A soft camera mount is held on a drone's nose by two M3 screws a side. Each passes through a hard spacer, 4.5 mm across and 1 mm high, in the mount's 1.2 mm flange, so that tightening squeezes the flange by only 0.2 mm. The screws' 5.7 mm heads alone would hold just a 0.6 mm rim of the flange round each spacer, and it could pull out from under them. A hard piece is wanted on each side, 6,000 a year, to spread their load along the flange. From the frame's centre line and centre, with the nose at -y, one side's screws stand at (14.2, -49.7) and (11.4, -26.4). The mount's upright part has its side face at x = 10.1 and reaches back to y = -30.8. The battery's pad begins at y = -19.5. The camera presses with 11 N at full thrust, shared by both sides.

Flat and small, this piece is routed from 2 mm phenolic laminate. It has no upper or lower face, so turned over it serves the other side, and one outline covers all 6,000.

It runs 30.8 mm, from y = -53.3 to -22.5, and joins both screws of its side. Between them it is 5.1 mm wide, with its inner edge at x = 10.4, which leaves 0.3 mm to the mount's upright part. At the front it widens outward to x = 17.2, because the head there reaches 17.05. At the back the screw stands further in, so the strip turns inward to x = 7.8 behind the upright part and carries that head whole as well. It ends 3 mm ahead of the battery's pad. The two holes are 3.2 mm.

The model, in OpenSCAD:

```openscad
// Mount strip. Spreads the screws' load over the flange of the action camera mount.

$fn = 96;
eps = 0.01;

DECK_T = 2;
M3_CLEAR = 3.2;
// corners of routed outlines
INSIDE_R = 1.5;
OUTSIDE_R = 0.6;
POST_X = 11.4;
POST_Y = -26.4;
NOSE_SCREW_X = 14.2;
NOSE_TOP_Y = -49.7;
STRIP = [[10.4, -53.3], [15.3, -53.3], [17.2, -51.5], [17.2, -47], [15.5, -44], [15.5, -24.5],
         [13.5, -22.5], [9.3, -22.5], [7.8, -24], [7.8, -28], [10.4, -30.5]];
MOUNT_SCREWS = [[NOSE_SCREW_X, NOSE_TOP_Y], [POST_X, POST_Y]];

// An outline with rounded corners.
module rounded(points, inside = INSIDE_R, outside = OUTSIDE_R) {
    offset(r = outside) offset(delta = -outside)
        offset(r = -inside) offset(delta = inside)
            polygon(points);
}

difference() {
    linear_extrude(DECK_T)
        rounded(STRIP);
    for (p = MOUNT_SCREWS)
        translate([p[0], p[1], -eps])
            cylinder(d = M3_CLEAR, h = DECK_T + 2 * eps);
}
```
